Upper half of an SFP28 cable plug; 200,000 a year; tools open along z. Datum, mm: x from cage stop to nose, z from the underside.

- Cage: body 13.55 wide, top z 8.55. Ports 14.25 apart.
- Lower shell: seam z 4.5, inner walls y ±5.97. Nose bridge from x 44.7, with a pocket 10.9 wide, ceiling z 7.2, to x 45.9. Sockets x -7.7 to -5.5, outer faces y ±5.95, 1.15 deep.
- Rivets: Ø1.1, x -3.8, y ±5.6, set at z 10.5.
- Card: 10 wide, top z 3.25, ledges at x 20–22.5 and 32.5–37.1, beyond y ±4.3.
- Host connector: enters from the nose as far as x 37.1; opening 11.9 wide, clear up to z 5.7.
- Release blades: y ±3.65–4.05, top z 5.4. Behind a shoulder they are z 3.2 high; the shoulder stops at x -3.4 under 50 N.
- Cable, axis z 4.5: Ø6.5 braid x -5.6 to -3.4; Ø7.2 neck; flange 6.6×9 at x -8.3 to -6.8; 90 N.
- Shielding collar: 0.07 strip to x 7.6.
- Label: 26.8×10.8×0.1.

The shell must close, clamp and shield in one swing, so it is a nickel-plated zinc casting with cored rivet holes.

At the front a 0.8 thick tongue hooks 1.0 under the nose bridge. Two ribs on it stand 0.04 above the pocket's ceiling and crush, drawing the seam shut. At the rear, two spigots take the cable's pull: 90 N over 5.6 mm² is 16 MPa, which the rivets need not carry. The countersinks take the flared tails.

Four posts centre the shell between the lower walls. Each ends in a small pip that reaches 0.04 below the card's top, and crushes as it clamps the card.

Ribs hold the blades down with 0.15 of play. Those at the cable clamp reach z 3.35 and also meet the shoulders. The braid seat is 5.95, a squeeze of 0.55, and the neck's hole 6.9. The label lies in a 0.15 recess, below the surface that slides in the cage.

The part in FreeCAD (millimetres):

```python
"""Top shell."""

import math

import FreeCAD as App
import Part
from FreeCAD import Vector

WIDTH, HEIGHT, LENGTH = 13.55, 8.55, 47.5  # SFF-8432 body
OPENING_X = 37.1
SEAM = 4.5  # height of the parting and of the cable's axis
BLOCK_L, BLOCK_W, BLOCK_HIGH = 9.5, 13.9, 10.5
TAPER_X, NOSE_W, NOSE_HIGH = 41.5, 13.4, 8.15
BRIDGE_X, BRIDGE_GAP = 44.7, 0.2
DRAFT_OUT, DRAFT_IN, DRAFT_BLOCK, EDGE_R, CORNER_R = 0.5, 1, 1.2, 0.4, 0.3
PLAY, FIT, RUN = 0.1, 0.15, 0.2  # each side of a register, at a single seat, each side of what moves
WALL, RIB, ROOF, BLOCK_ROOF = 0.8, 1.1, 7.65, 9.2
HOOK_L, HOOK_W, HOOK_Z = 1.0, 10.9, 7.2  # tongue under the nose bridge
CRUSH, CRUSH_W = 0.04, 0.6  # ribs on the tongue and pips on the card's posts, which give as the shells close
CHANNEL_W = 8.5
CLAMP_X, SADDLE_W, LEAD_W, LEAD_H, GUIDE_W = (-5.6, -3.4), 7.0, 0.18, 0.35, 0.7  # cable clamp, its lead-in, and the ribs that shut the blades' slits
SPIGOT_X, SPIGOT_Y, SPIGOT_W, SPIGOT_H = (-7.6, -5.6), 5.15, 1.4, 1.0  # take the cable's pull off the rivets
RECESS_X, RECESS_W, RECESS_DEPTH = (8.3, 40.4), 11.6, 0.15
RIVET_X, RIVET_Y, RIVET_D, RIVET_HOLE, FLARE_D, FLARE_H = -3.8, 5.6, 1.1, 1.2, 1.6, 0.3
SLIDER_T = 0.4
BLADE_Y = 3.65
BLADE_H = 3.2
BLADE_TOP = 5.4
BLADE_TIP = 16.2
SEAT_DEPTH = 0.1
SEAT_END = 7.8
NECK_SEAT_D, WRAP_SEAT_D = 6.9, 5.95  # the shells squeeze the boot's neck by 0.3 and the wrapped braid by 0.55
CARD_Z = 2.25
CARD_T = 1.0
CARD_W = 10
LEDGE_Y = 4.3
LEDGE_X = ((20, 22.5), (32.5, OPENING_X))
CARD_GAP = 0.3  # between the card's copper and the shield walls
BOTH = (1, -1)
LEAN = math.tan(math.radians(DRAFT_OUT))
INNER_W = WIDTH - 2 * WALL
CARD_TOP = CARD_Z + CARD_T
RIVETS = [(RIVET_X, side * RIVET_Y) for side in BOTH]
SPRING_Y = BLADE_Y + SLIDER_T / 2
SEAT_W = WIDTH - 2 * SEAT_DEPTH


def merged(shape):
    """The same shape, with the faces and edges that continue each other joined."""
    unify = Part.ShapeUpgrade.UnifySameDomain(shape)
    unify.build()
    return unify.shape()


def frustum(xs, width, z0, z1, dx, dy, y=0):
    """A block from z0 up or down to z1, whose ends lean in by dx and whose sides lean in by dy."""
    a, b = (xs[1] - xs[0]) / 2, width / 2
    body = Part.makeWedge(-a, 0, -b, dy - b, dx - a, a, abs(z1 - z0), b, b - dy, a - dx)
    body.rotate(Vector(0, 0, 0), Vector(1, 0, 0), 90 if z1 > z0 else -90)
    body.translate(Vector(sum(xs) / 2, y, z0))
    return body


def prism(xs, width, z0, z1, draft=0, y=0):
    """A rectangle from xs[0] to xs[1], extruded from z0 up or down to z1, and narrowing by its draft."""
    inset = abs(z1 - z0) * math.tan(math.radians(draft))
    return frustum(xs, width, z0, z1, inset, inset, y)


def room(xs, width, z):
    """A drafted pocket from the seam to z, round in its corners."""
    body = prism(xs, width, SEAM, z, DRAFT_IN)
    return body.makeFillet(CORNER_R, [e for e in body.Edges if e.BoundBox.ZMax > SEAM + PLAY])


def barrel(xs, d):
    """A cylinder on the cable's axis."""
    return Part.makeCylinder(d / 2, xs[1] - xs[0], Vector(xs[1], 0, SEAM), Vector(-1, 0, 0))


def braid_seat():
    """The clamp's round seat, chamfered at the seam so that its edges do not cut the foil."""
    r = WRAP_SEAT_D / 2
    xs = (CLAMP_X[0] - PLAY, CLAMP_X[1] + PLAY)
    lead_in = [
        Vector(xs[0], side * y, SEAM + side * z)
        for side in BOTH
        for y, z in ((r - LEAD_W, -2 * LEAD_H), (r + LEAD_W, 0), (r - LEAD_W, 2 * LEAD_H))
    ]
    chamfer = Part.Face(Part.makePolygon(lead_in + lead_in[:1])).extrude(Vector(xs[1] - xs[0], 0, 0))
    return barrel(xs, WRAP_SEAT_D).fuse(chamfer)


def section(x, width, high):
    """The shell's outline at x, with draft up from the seam."""
    top = width / 2 - LEAN * (high - SEAM)
    lean = math.radians(DRAFT_OUT)
    run = EDGE_R * math.tan((math.pi / 2 - lean) / 2)  # from the sharp corner to where its round starts
    middle = (math.pi / 2 + lean) / 2
    corner = [
        (top + run * math.sin(lean), high - run * math.cos(lean)),
        (top - run + EDGE_R * math.cos(middle), high - EDGE_R + EDGE_R * math.sin(middle)),
        (top - run, high),
    ]
    right = [Vector(x, y, z) for y, z in corner]
    left = [Vector(x, -y, z) for y, z in reversed(corner)]
    foot_r, foot_l = Vector(x, width / 2, SEAM), Vector(x, -width / 2, SEAM)
    outline = [
        Part.LineSegment(foot_r, right[0]),
        Part.Arc(*right),
        Part.LineSegment(right[2], left[0]),
        Part.Arc(*left),
        Part.LineSegment(left[2], foot_l),
        Part.LineSegment(foot_l, foot_r),
    ]
    return Part.Wire([curve.toShape() for curve in outline])


def rear_block():
    """The drafted rear block, with conical corners and a rounded top."""
    high = BLOCK_HIGH - SEAM
    inset = high * math.tan(math.radians(DRAFT_BLOCK))
    along = frustum((-BLOCK_L, 0), BLOCK_W - 2 * EDGE_R, SEAM, BLOCK_HIGH, inset, 0)
    across = frustum((-BLOCK_L + EDGE_R, -EDGE_R), BLOCK_W, SEAM, BLOCK_HIGH, 0, inset)
    corners = []
    y = BLOCK_W / 2 - EDGE_R
    for turn, cx, cy in (
        (0, -EDGE_R, y),
        (90, -BLOCK_L + EDGE_R, y),
        (180, -BLOCK_L + EDGE_R, -y),
        (270, -EDGE_R, -y),
    ):
        centre = Vector(cx, cy, SEAM)
        corner = Part.makeCone(EDGE_R, EDGE_R - inset, high, centre, Vector(0, 0, 1), 90)
        corner.rotate(centre, Vector(0, 0, 1), turn)
        corners.append(corner)
    block = along.multiFuse([across] + corners).removeSplitter()
    return block.makeFillet(CORNER_R, [e for e in block.Edges if e.BoundBox.ZMin > BLOCK_HIGH - PLAY])


def plug_outside():
    """The outside above the seam: rear block, collar seat, body and tapered nose."""
    seat = Part.Face(section(-1, SEAT_W, HEIGHT - SEAT_DEPTH)).extrude(Vector(SEAT_END + 1, 0, 0))
    body = Part.Face(section(SEAT_END, WIDTH, HEIGHT)).extrude(Vector(TAPER_X - SEAT_END, 0, 0))
    nose = Part.makeLoft(
        [section(TAPER_X, WIDTH, HEIGHT), section(LENGTH, NOSE_W, NOSE_HIGH)], True, True
    )
    return rear_block().fuse(seat).fuse(body).fuse(nose).removeSplitter()


front = BRIDGE_X - BRIDGE_GAP
profile = [(-20, SEAM), (front, SEAM), (front - 8 * LEAN, SEAM + 8), (-20, SEAM + 8), (-20, SEAM)]
shell = plug_outside().common(
    Part.Face(Part.makePolygon([Vector(x, -WIDTH, z) for x, z in profile])).extrude(Vector(0, 2 * WIDTH, 0))
)

# Rooms for the card, the release blades and the boot's flange
for space in (
    room((0, OPENING_X - RIB), INNER_W, ROOF),
    room((OPENING_X, front - RIB), INNER_W, ROOF),
    prism((front - 2 * RIB, front + 1), INNER_W, SEAM, HOOK_Z - FIT - WALL, DRAFT_IN),
    room((CLAMP_X[1], 1), CHANNEL_W + RUN, ROOF),
    room((-BLOCK_L + RIB, CLAMP_X[0]), CHANNEL_W, BLOCK_ROOF),
    barrel((-BLOCK_L - 1, -BLOCK_L + RIB + 1), NECK_SEAT_D),
    braid_seat(),
):
    shell = shell.cut(space)
shell = merged(shell)

# Tongue and shield wall
shell = shell.fuse(
    prism((front - 0.5, BRIDGE_X + HOOK_L), HOOK_W - 2 * FIT, HOOK_Z - FIT - WALL, HOOK_Z - FIT)
).fuse(prism((OPENING_X - RIB, OPENING_X), 2 * LEDGE_Y + 0.4, SEAM, CARD_TOP + CARD_GAP, DRAFT_IN))

post_w = INNER_W / 2 - LEDGE_Y - PLAY
for side in BOTH:
    # Ribs that guide the blade at the rear wall, at the clamp, where they also stop it, and along its head
    for xs in ((-BLOCK_L + PLAY, -BLOCK_L + RIB), CLAMP_X):
        shell = shell.fuse(
            prism(xs, GUIDE_W, SEAM, BLADE_H + FIT, DRAFT_IN, y=side * (SADDLE_W + CHANNEL_W) / 4)
        )
    shell = merged(
        shell.fuse(prism((RIB, BLADE_TIP), RIB, ROOF + PLAY, BLADE_TOP + FIT, DRAFT_IN, y=side * SPRING_Y))
    )
    rib_root = App.BoundBox(
        RIB - PLAY, side * SPRING_Y - RIB, ROOF - PLAY,
        BLADE_TIP + PLAY, side * SPRING_Y + RIB, ROOF + PLAY,
    )
    shell = shell.makeFillet(CORNER_R, [e for e in shell.Edges if rib_root.isInside(e.CenterOfMass)])

    # Spigot, and the crush rib by which the nose bridge draws the seam shut
    shell = shell.fuse(prism(SPIGOT_X, SPIGOT_W, SEAM, SEAM - SPIGOT_H, 3, y=side * SPIGOT_Y))
    shell = shell.fuse(
        prism((BRIDGE_X, BRIDGE_X + HOOK_L), CRUSH_W, HOOK_Z - FIT, HOOK_Z + CRUSH, 45, y=side * HOOK_W / 3)
    )

    # Posts that centre the shell, each with a pip that clamps the card on its ledge
    for xs in (LEDGE_X[0], (OPENING_X - 3, OPENING_X)):
        shell = shell.fuse(
            prism(xs, post_w + 0.5, ROOF + PLAY, SEAM, DRAFT_IN, y=side * (LEDGE_Y + post_w / 2 + 0.15))
        )
        shell = shell.fuse(
            prism(
                (xs[0] + 0.1, xs[1] - 0.1), post_w, SEAM, CARD_TOP + FIT, DRAFT_IN,
                y=side * (LEDGE_Y + post_w / 2),
            )
        )
        pip = Part.makeCone(
            CRUSH_W / 2,
            PLAY,
            FIT + CRUSH,
            Vector(xs[1] - WALL, side * (LEDGE_Y + CARD_W / 2) / 2, CARD_TOP + FIT),
            Vector(0, 0, -1),
        )
        shell = shell.fuse(pip)

recess = prism(RECESS_X, RECESS_W, HEIGHT, HEIGHT - RECESS_DEPTH)
recess = recess.makeFillet(1, [e for e in recess.Edges if e.BoundBox.ZLength > RECESS_DEPTH / 2])
shell = shell.cut(recess)

# Cored rivet holes that narrow from the seam to the top face, and their flares
depth = BLOCK_HIGH - SEAM
for x, y in RIVETS:
    hole = Part.makeCone(
        RIVET_HOLE / 2 + depth * math.tan(math.radians(DRAFT_IN)),
        RIVET_HOLE / 2,
        depth,
        Vector(x, y, SEAM),
        Vector(0, 0, 1),
    )
    flare = Part.makeCone(FLARE_D / 2, RIVET_D / 2, FLARE_H, Vector(x, y, BLOCK_HIGH), Vector(0, 0, -1))
    shell = shell.cut(hole).cut(flare)

result = merged(shell)
Part.show(result)
```
